Right front link of a chamber lid that lifts on a parallelogram; 12 a year. Datum: its lower pivot, on a side plate. The lid's pivot is 33 mm away, within 0.05. The link points forward, 36° above level when shut and 110° when raised, in the 12.7 gap between plate and chamber.

Each eye takes a bush 5.3 long with a 15 x 2 flange: 10 across below, flange outward; 11.5 above, flange inward. Screw heads, 12 x 2.5, sit at the bushes' other ends; the upper one floats 0.56 each way.

A 6 mm pin in the link reaches into the chamber's flank, where a ledge runs 6.4 above the pivot. Its only well, met at home, spans 7.85 to 17.85 ahead and goes 9.6 below; its rear lip is rounded to a radius of 4. Lowering must be possible only there, with 1.2 play behind the pin. Two links share a 250 N push on a 118 lever.

The pin decides the outline. It sits in a toe, 13 from the lower pivot and 58° below the link's line. Raised, its underside is 13 x sin 52° - 3 = 7.2 up, 0.8 over the ledge. Shut, its rear edge is 13 x cos 22° - 3 = 9.05 ahead, which leaves the 1.2 of play. The lip's round is centred 4.54 from the pivot, so on the way down the pin clears it by 13 - 4.54 - 4 - 3 = 1.46; a square lip would catch it by 0.13. Away from home it lands on the ledge at about 104°, still past centre, so the lid cannot start down. Each pin then takes 250 x 118/(2 x 9) = 1.6 kN.

The link is 8 thick, leaving 2.35 each side for the 2 mm flanges. Recesses 2.7 deep take the screw heads, the lower from inside and the upper from outside, so the link is handed. The upper recess is 13.5 across to let its head float, and the 17 width leaves 1.75 of wall.

It is milled from 6061-T6 plate, with both eyes bored to H7.

The part in FreeCAD (millimetres):

```python
"""Right lift link."""

import math

import FreeCAD as App
import Part
from FreeCAD import Vector

DOWEL_PRESS = 0.02
CRANK = 33
LINK_W, LINK_T = 17, 8
PIVOT_BUSH = {"seat": 10, "bore": 8.2, "recess": 13}  # the bore closes by 0.1 as the bush is pressed in
FLOATING_BUSH = {"seat": 11.5, "bore": 9.2, "recess": 13.5}  # the lid's front corners float in it, so that the lid settles flat on its seal
BUSH_L = 5.3
TOE_L, TOE_W, TOE_ANGLE, TOE_BLEND = 13, 11, -58, 6.5
GATE_PIN_D = 6
UP = Vector(0, 0, 1)
BELOW = Vector(0, 0, -1)


def on_toe(along, across):
    """A point given along and across the toe's centre line."""
    return App.Rotation(UP, TOE_ANGLE).multVec(Vector(along, across, 0))


TOE = on_toe(TOE_L, 0)


def drill(diameter, depth, place, direction=BELOW):
    return Part.makeCylinder(diameter / 2, depth, place, direction)


def crank_eyes(upper):
    """Two bush seats: the lower screw's head is sunk from inside, the upper one's from outside."""
    eyes = []
    for place, direction, bush in (
        (Vector(0, 0, -LINK_T / 2), UP, PIVOT_BUSH),
        (Vector(CRANK, 0, LINK_T / 2), BELOW, upper),
    ):
        eyes.append(drill(bush["seat"], LINK_T, place, direction))
        eyes.append(drill(bush["recess"], LINK_T - BUSH_L, place, direction))
    return eyes


def line(start, end):
    return Part.LineSegment(start, end).toShape()


def arc(start, middle, end):
    return Part.Arc(start, middle, end).toShape()


def blend(start, centre, end):
    """The short arc of radius TOE_BLEND between two tangent points."""
    towards = (start - centre) + (end - centre)
    return arc(start, centre + towards * (TOE_BLEND / towards.Length), end)


def make_outline():
    """The shank and the toe, with both corners between them blended."""
    shank_r, toe_r = LINK_W / 2, TOE_W / 2
    shank_reach, toe_reach = shank_r + TOE_BLEND, toe_r + TOE_BLEND

    # front blend: between the shank's straight side and the toe's round end
    front = Vector(TOE.x + math.sqrt(toe_reach**2 - (TOE.y + shank_reach)**2), -shank_reach, 0)
    front_shank = Vector(front.x, -shank_r, 0)
    front_toe = TOE + (front - TOE) * (toe_r / toe_reach)

    # back blend: between the toe's straight side and the shank's round end
    back_along = math.sqrt(shank_reach**2 - toe_reach**2)
    back = on_toe(back_along, -toe_reach)
    back_toe = on_toe(back_along, -toe_r)
    back_shank = back * (shank_r / shank_reach)

    top_start, top_end = Vector(0, shank_r, 0), Vector(CRANK, shank_r, 0)
    bottom_end = Vector(CRANK, -shank_r, 0)
    toe_side = on_toe(TOE_L, -toe_r)
    return Part.Wire([
        line(top_start, top_end),
        arc(top_end, Vector(CRANK + shank_r, 0, 0), bottom_end),
        line(bottom_end, front_shank),
        blend(front_shank, front, front_toe),
        arc(front_toe, on_toe(TOE_L + toe_r, 0), toe_side),
        line(toe_side, back_toe),
        blend(back_toe, back, back_shank),
        arc(back_shank, Vector(-shank_r, 0, 0), top_start),
    ])


def make_left_lift_link():
    outline = Part.Face(make_outline())
    link = outline.translated(Vector(0, 0, -LINK_T / 2)).extrude(Vector(0, 0, LINK_T))
    for eye in crank_eyes(FLOATING_BUSH):
        link = link.cut(eye)
    return link.cut(drill(GATE_PIN_D - DOWEL_PRESS, LINK_T, TOE + Vector(0, 0, LINK_T / 2)))


result = make_left_lift_link().mirror(Vector(0, 0, 0), UP)
Part.show(result)
```
